A tilting cradle hangs on two trunnions, one through each of its 12 mm side plates. This part backs up a side plate so that it can hold its trunnion. Distances are from the side plate's inner face.

- Trunnion: 40 mm across, passing through the side plate and ending 40 mm inside it. It has an M10 cross thread 20 mm from that end, reached from the cradle's front.
- Shelf: a steel plate inside the cradle, its top 35 mm below the trunnion's axis.
- Bearing: its middle is 71 mm outside.
- Load: if a limit switch fails, the cradle runs on to a dead stop and the bearing pushes about 20 kN across the trunnion.
- Both trunnions must lie on one line.
- Two per machine, 600 a year.

The side plate alone cannot hold the trunnion. With the bearing 65 mm from the plate's middle, 20 kN would press its 12 mm bore edges with 6 × 20,000 × 65 / (40 × 12²) + 20,000 / (40 × 12) = 1,400 MPa, far above S235's 235 MPa yield.

A block 40 mm long makes the seat 52 mm. The lever becomes 85 mm, and the edge pressure 6 × 20,000 × 85 / (40 × 52²) + 20,000 / (40 × 52) = 104 MPa.

The block is sawn from 70 mm square S235 bar. Half of 70 is the 35 mm from shelf to axis, so it stands on the shelf at the right height and can be welded to both shelf and side plate. The 40 mm bore is finished after welding, in line with the one opposite, since welding would pull two finished bores out of line.

An 11 mm hole from the front meets the bore at mid-length. It passes the M10 screw that keeps the trunnion in.

The model, in OpenSCAD:

```openscad
// Trunnion block. The origin is its centre, on the trunnion's axis and 20 mm
// inside the side plate's inner face; -y is the cradle's front.

$fn = 96;

CLEAR_10 = 11;  // M10, ISO 273 medium
TRUNNION_D = 40;
BLOCK = 70;  // trunnion blocks
BLOCK_L = 40;
eps = 0.01;

difference() {
    cube([BLOCK_L, BLOCK, BLOCK], center = true);

    // trunnion bore, along x
    rotate([0, 90, 0])
        cylinder(d = TRUNNION_D, h = BLOCK_L + 2 * eps, center = true);

    // screw hole, from the bore out through the -y face
    rotate([90, 0, 0])
        cylinder(d = CLEAR_10, h = BLOCK);
}
```
